- Upper plate of a print carriage: joins two rail blocks, the drive belt's post and the upright front plate.
- Datum: back face of the front plate, at its middle. That plate is 140 mm wide. Three M5 screws come through it, 52 apart about its middle and 6 above the block tops, and reach 9.5 behind it.
- Rail blocks: side by side, centres 38.75 left and right, 48 behind the datum. Each has four M5 threads, 36 along the rail by 32 across.
- Belt post: foot 42 x 34, centred 72 behind, held by two M5 screws 18 apart, front to back.
- The belt runs 64 above the block tops and pulls 385 N, 500 at peak.
- Travel up to 120 mm/s; indoor, near solder paste.
- 100 a year.

The belt's pull arrives well above the rail: 500 N x 64 mm is 32 N m, or about 410 N up and down on blocks 77.5 mm apart. That is small for size 20 blocks, so the plate is sized by its screws.

It is 12 mm thick 6061, milled and black anodised. That thickness takes three M5 threads in the front edge with 3.5 mm of wall on each side, and gives the post's screws about 9 mm of thread. The depth of 89 ends flush with the back of the post.

The post's foot overlaps two of the eight rail block screws. All eight heads are therefore sunk 5.5 mm, and the post goes on after them. The outline stays a rectangle, 140 x 89, machined from above and from the front edge.

A plain block of this size couldn't be fastened to anything. The plate therefore has 13 holes, measured from the datum:

- Rail blocks: eight 5.5 mm through holes, 20.75 and 56.75 to each side, 32 and 64 behind, each with a head seat 9.5 wide and 5.5 deep from above.
- Belt post: two M5 threads right through, on the middle line, 63 and 81 behind.
- Front edge: three M5 threads 11 deep, at the middle and 52 to each side, 6 below the top face.

The model, in CadQuery:

```python
"""Carriage top. The origin is the datum at the height of the plate's top face, 12 above the block tops; y runs to the back."""

import cadquery as cq

CARRIAGE_W = 140
CARRIAGE_T = 12
SADDLE_PLATE_D = 89
RAIL_BLOCK_HOLES = [(x, y) for x in (-56.75, -20.75, 20.75, 56.75) for y in (32, 64)]
POST_HOLE_YS = (63, 81)
EDGE_HOLE_XS = (-52, 0, 52)

plate = (
    cq.Workplane("XY")
    .moveTo(0, SADDLE_PLATE_D / 2)
    .rect(CARRIAGE_W, SADDLE_PLATE_D)
    .extrude(-CARRIAGE_T)
)

# head seats; the post's foot covers two of them
plate = (
    plate.copyWorkplane(cq.Workplane("XY"))
    .pushPoints(RAIL_BLOCK_HOLES)
    .cboreHole(5.5, 9.5, 5.5)
)

# M5 threads are drawn 5 wide; their tapping drill is 4.2
plate = (
    plate.copyWorkplane(cq.Workplane("XY"))
    .pushPoints([(0, y) for y in POST_HOLE_YS])
    .hole(5)
)
plate = (
    plate.copyWorkplane(cq.Workplane("XZ", origin=(0, 0, -CARRIAGE_T / 2)))
    .pushPoints([(x, 0) for x in EDGE_HOLE_XS])
    .cboreHole(4.2, 5, 11, depth=12.6)  # the drill runs two pitches past the thread
)

result = plate
```
